In a prosthetic finger, this bracket carries a worm that climbs round a fixed wheel, and holds the nose of the motor. Datum: the knuckle axis.

- Finger body: end face 3.5 mm behind the axis, 15.5 wide; M1.6 threads 6.15 to each side, 4 up; 1.5 mm dowels above them, 6.3 up.
- Worm: 6.7 mm diameter, 6 long, upright, centred 9.25 behind. Its 3 mm shaft runs in bushes 4.5 mm outside and 1.9 long, with flanges 5.8 × 0.5 mm.
- Wheel: 4 mm wide, 7 mm radius.
- Motor nose: M5.5 × 0.5, 12.2 up, pointing back; the gear on its shaft starts 5.25 behind.
- Gear cap: 15.5 wide at its foot, 1 mm thick, drafted 1.2°, with 6 mm crown corners and its top 18.7 up at the finger's end face. From there it curves down behind in a quarter circle of 11 mm radius. It stands on the bracket and is bonded to it, round the gears.
- Motor leads and a cord pass beside the wheel and must not touch the worm.
- With the finger straight, the fixed base lies 5.7 below the axis and 15 behind it. Its two cheeks, 8 wide overall, hold the wheel between them and reach 3.6 behind the axis, or 5.2 at their root.
- Worm thrust: 980 N up when carrying, 565 N down when pushing.
- Yearly need: 1,200.

The thrust decides the layout: a block with a window for the worm, and an arm above and below it. It is milled from 7075-T6 and anodised.

The window is 7.15 mm high, which is the worm, two flanges and 0.15 mm of play. The upper arm takes the 980 N and is 4.1 mm thick. The base leaves little room below, so the lower arm is 1.9 mm, enough to hold a bush, and sees only 565 N. A flange bears on about 10.7 mm² of arm, so 980 N gives 92 MPa.

The front is relieved 8.6 mm wide for the wheel and the base's cheeks, which leaves 0.3 mm on each side of them. Between relief and worm stands a 0.65 mm fence with a 5.6 mm opening, which keeps leads and cord off the thread.

Above the block rises a wall for the motor's nose. It is 1.5 mm thick, three turns of thread, and clears the gear behind it by 0.25 mm. Its outline follows the cap's inside, 0.05 mm in for the adhesive, but it runs straight back where the cap curves down. Its top is 9.95 mm above the block, so its rear edge lies at √(9.95² + 1.5²) = 10.06 mm radius, and the cap's inside has 10: as drawn, it fouls the cap by 0.06 mm. The wall must be made 0.1 mm smaller at its top and sides, which brings that edge to 9.96 mm. Blind dowel holes, 3.2 mm deep, take the thrust in shear and leave the screws to clamp.

CAD program (CadQuery, mm):

```python
"""Gear bracket."""

import math
import cadquery as cq

PRESS = 0.02
BOND = 0.05
BUSH_D = 4.5
FLANGE_T = 0.5
END_PLAY = 0.1
MODULE = 0.5
WHEEL_TEETH = 25
WHEEL_R = MODULE * WHEEL_TEETH / 2
WORM_R = 3
WORM_L = 6
WORM_X = -(WHEEL_R + WORM_R)
MOTOR_Z = 12.2
MOTOR_FACE = -3.5
NOSE_D = 5.5
SEGMENT_W = 15.5
SEGMENT_TOP = 18.7
CROWN_R = 6
MILL_R = 1.6
BRACKET_BACK, BRACKET_BOTTOM, BRACKET_TOP, BRACKET_WALL = -12.6, -5.5, 7.7, 1.5
WORM_WINDOW = (8.6, WORM_L + 2 * FLANGE_T + 1.5 * END_PLAY, 1.3)  # wide, high, corner
RELIEF_X, RELIEF_TOP = -6.35, 6.4
FENCE_X, FENCE_GAP = -7, 5.6  # keeps leads and tendon off the worm
BRACKET_SCREW_Y = 6.15
BRACKET_SCREW_Z = 4
SHEAR_PIN_D = 1.5
SHEAR_PIN_Z = 6.3
SHEAR_PIN_DEPTH = 3.2
M16_CLEAR = 1.8
CAP_R, CAP_WALL, DRAFT = SEGMENT_TOP - BRACKET_TOP, 1, 1.2


def tan(angle):
    return math.tan(math.radians(angle))


def across(x):
    return cq.Workplane("YZ", origin=(x, 0, 0))


def slab(x0, x1, wide, z0, z1):
    """A block centred across the finger, from x0 back to x1."""
    return across(x0).center(0, (z0 + z1) / 2).rect(wide, z1 - z0).extrude(x1 - x0)


def window(x, wide, high, radius):
    """A rounded opening about the worm, from x out through the back."""
    return slab(x, x + BRACKET_BACK, wide, -high / 2, high / 2).edges("|X").fillet(radius)


def blind(d, drilled):
    """A drilled hole going back along X from the origin."""
    return (
        cq.Workplane("XY")
        .polyline([(0, 0), (0, d / 2), (-drilled, d / 2), (-drilled - d / 2 * tan(20), 0)])
        .close()
        .revolve(360, (0, 0), (1, 0))
    )


# the wall fits inside the gear cap
WALL_INSET = CAP_WALL + BOND
WALL_HIGH = CAP_R - WALL_INSET
BRACKET_WALL_W = 2 * (SEGMENT_W / 2 - WALL_INSET - WALL_HIGH * tan(DRAFT))

wall = (
    slab(MOTOR_FACE, MOTOR_FACE - BRACKET_WALL, BRACKET_WALL_W, BRACKET_TOP, BRACKET_TOP + WALL_HIGH)
    .edges("|X and >Z")
    .fillet(CROWN_R - WALL_INSET)
)
relief = (
    slab(MOTOR_FACE, RELIEF_X, WORM_WINDOW[0], BRACKET_BOTTOM - 3, RELIEF_TOP)
    .edges("|X")
    .fillet(MILL_R)
)
nose = across(MOTOR_FACE).center(0, MOTOR_Z).circle(NOSE_D / 2).extrude(BRACKET_BACK)
screws = (
    across(MOTOR_FACE)
    .pushPoints([(s * BRACKET_SCREW_Y, BRACKET_SCREW_Z) for s in (1, -1)])
    .circle(M16_CLEAR / 2)
    .extrude(BRACKET_BACK)
)
bush = (
    cq.Workplane("XY", origin=(WORM_X, 0, BRACKET_BOTTOM))
    .circle((BUSH_D - PRESS) / 2)
    .extrude(BRACKET_TOP - BRACKET_BOTTOM)
)

bracket = (
    slab(MOTOR_FACE, BRACKET_BACK, SEGMENT_W, BRACKET_BOTTOM, BRACKET_TOP)
    .union(wall)
    .cut(relief)
    .cut(window(FENCE_X, *WORM_WINDOW))
    .cut(window(MOTOR_FACE, FENCE_GAP, *WORM_WINDOW[1:]))
    .cut(nose)
    .cut(screws)
)
for s in (1, -1):
    pin = blind(SHEAR_PIN_D + BOND, SHEAR_PIN_DEPTH)
    bracket = bracket.cut(pin.translate((MOTOR_FACE, s * BRACKET_SCREW_Y, SHEAR_PIN_Z)))
bracket = bracket.cut(bush)

result = bracket
```
